Please design the guard under the flight controller of a 38 g indoor quadcopter. It shields the board from the floor and clamps its four rubber grommets. Heights are from the floor on which the craft stands, positions from its centre.

- Four frame posts point down at 18.03 mm from the centre, on the long and cross axes. Their tips are at 5.5 mm and about 2.7 mm across. Each is bored 1.15 mm for a 1.4 x 5 thread-forming screw with a 2.7 x 1.15 mm head, driven from below.
- A grommet, 4.6 mm across, surrounds each post. Its lower end must be held at 5.9 mm.
- The lowest wire under the board hangs at 3.9 mm.
- The motor leads come down on the diagonals, and are 2.6 mm high at 22 mm from the centre.

The craft may fall 2 m on it. Air must reach the board. Every gram counts. We need 10,000 a year.

The guard has to be light, open to air and able to take a knock, so it is a frame of 2 mm wide bars, 1.5 mm thick, moulded in PP. An octagonal rim and two diagonal bars shield the board. The underside is at 1.5 mm, so the guard doesn't touch a flat floor, and the top at 3.0 mm stays 0.9 mm below the lowest wire. The diagonal sides are hollowed to 17.2 mm from the centre, where the motor leads come down.

Four bosses rise to 5.9 mm and hold the grommets. Inside each, the post bottoms on a floor at 5.5 mm, so tightening the screw can't crush the rubber any further. That floor is 1 mm thick. The screw's head lies under it in a 2.9 mm pocket, 1.85 mm above the guard's underside, and 4 mm of screw reach into the post. Ramps along the rim brace the bosses. The price of the open frame is that narrow objects can still reach the board.

CAD program (build123d, mm):

```python
"""Belly guard."""

import functools
import math
from build123d import *

DRAFT = 1
BOARD_HOLES = 25.5  # whoop controller mount: 25.5 square
MOUNT_R = BOARD_HOLES / math.sqrt(2)
POST_D = 2.8
POST_Z = 5.5
GROMMET_Z = 5.9
GUARD_Z, GUARD_T, GUARD_W, GUARD_SPOKE = 1.5, 1.5, 2.0, 2.0
GUARD_SIDE, GUARD_CORNER, GUARD_WAIST, GUARD_ROUND, GUARD_BLEND = 19.8, 7.4, 17.2, 3.6, 0.6
BOSS_D, BOSS_FLOOR, BOSS_POCKET, BOSS_HOLE, BOSS_RAMP = 4.4, 1.0, 2.9, 1.6, 5.2


def lean(height, angle=DRAFT):
    return height * math.tan(math.radians(angle))


def turned(*points):
    """The solid of revolution of an outline of (radius, height) points."""
    with BuildPart() as solid:
        with BuildSketch(Plane.XZ):
            Polygon(*points, align=None)
        revolve(axis=Axis.Z)
    return solid.part


def prism(plane, points, reach):
    """An outline on a plane, drawn out to both sides."""
    with BuildPart() as solid:
        with BuildSketch(plane):
            Polygon(*points, align=None)
        extrude(amount=reach, both=True)
    return solid.part


def guard_outline(inset):
    """An octagon with hollow diagonal sides, so far inside the guard's edge."""
    side, corner = GUARD_SIDE - inset, GUARD_CORNER - inset * math.tan(math.radians(27))
    waist = (GUARD_WAIST - inset) / math.sqrt(2)
    with BuildSketch() as outline:
        with BuildLine():
            for turn in range(0, 360, 90):
                points = [Vector(p).rotate(Axis.Z, turn) for p in ((side, -corner), (side, corner), (waist, waist), (corner, side))]
                Line(*points[:2])
                ThreePointArc(*points[1:])
        make_face()
        fillet(outline.vertices(), GUARD_ROUND - inset)
    return outline.sketch


@functools.cache
def make_guard():
    top, floor = GUARD_Z + GUARD_T, POST_Z - BOSS_FLOOR
    with BuildPart() as guard:
        with BuildSketch(Plane.XY.offset(GUARD_Z)) as plan:
            add(guard_outline(0))
            add(guard_outline(GUARD_W), mode=Mode.SUBTRACT)
            for turn in (45, -45):
                Rectangle(2 * GUARD_WAIST - GUARD_W, GUARD_SPOKE, rotation=turn)
            fillet([v for v in plan.vertices() if abs(abs(v.X) - abs(v.Y)) < GUARD_W and math.hypot(v.X, v.Y) < GUARD_WAIST - GUARD_W / 2], GUARD_BLEND)
        extrude(amount=GUARD_T)
        with PolarLocations(MOUNT_R, 4):
            add(turned((0, GUARD_Z), (BOSS_D / 2 + lean(GROMMET_Z - GUARD_Z), GUARD_Z), (BOSS_D / 2, GROMMET_Z), (0, GROMMET_Z)))
            add(Pos(GUARD_SIDE - GUARD_W / 2 - MOUNT_R, 0) * prism(Plane.YZ, ((-BOSS_RAMP, top), (BOSS_RAMP, top), (1.6, floor + 0.6), (-1.6, floor + 0.6)), GUARD_W / 2 - 0.3))
            # Pocket for the screw's head, its hole, and the pilot for the post
            add(turned((0, GUARD_Z), (BOSS_POCKET / 2 + lean(floor - GUARD_Z), GUARD_Z), (BOSS_POCKET / 2, floor), (BOSS_HOLE / 2, floor), (BOSS_HOLE / 2, POST_Z),
                       (POST_D / 2, POST_Z), (POST_D / 2 + 0.2, GROMMET_Z), (0, GROMMET_Z)), mode=Mode.SUBTRACT)
    return guard.part


result = make_guard()
```
